Eighteen of the smallest teeth stand in the jaws of each animatronic dinosaur, 540 a year, and each should show about 20 mm above the gum. The gum is soft foam with a square socket for each tooth, 7 mm across and 19 deep from the gum's surface. The teeth are glued in, live outdoors, and may meet a visitor's fingers when the jaw closes gently.

At 540 a year, a part this small prints in batches in tinted resin, with no tool and no paint. It is built upright on its root.

The crown is 24 mm high. With its base pressed 3 mm into the soft gum, 21 mm shows. It is 14 mm across at the base, which covers the socket's 10 mm diagonal and hides the glue. It tapers slowly at first and then quickly, to a blunt tip 2.4 mm across that does not prick a finger. The tip leans 4.8 mm toward the throat, as a biting tooth does.

The root is a plain pin, 8 mm in diameter and 16 long. In the 7 mm square socket the foam grips it on four sides while the glue sets, and the corners leave room for the glue. Because the root is round, the tooth can be turned until its curve points the right way.

CAD program (build123d, mm):

```python
"""Short tooth."""

from build123d import *

TEETH = {"Long tooth": (50, 9.5), "Middle tooth": (37, 8.5), "Short tooth": (24, 7)}  # height and radius
TOOTH_CURVE, TOOTH_TAPER = 0.2, [(0, 1), (0.35, 0.9), (0.7, 0.6), (1, 0.17)]  # as shares of height and radius
TOOTH_ROOT_D = 8
TOOTH_ROOT_L = 16


def tooth(high, radius):
    """A blunt crown that curves toward the throat, on a round root."""
    with BuildPart() as part:
        for up, share in TOOTH_TAPER:
            with BuildSketch(Plane.XY.offset(up * high)), Locations((0, TOOTH_CURVE * high * up ** 2)):
                Circle(share * radius)
        loft()
        Cylinder(TOOTH_ROOT_D / 2, TOOTH_ROOT_L, align=HANGING)
    return part.part


HANGING = (Align.CENTER, Align.CENTER, Align.MAX)

result = tooth(*TEETH['Short tooth'])
```
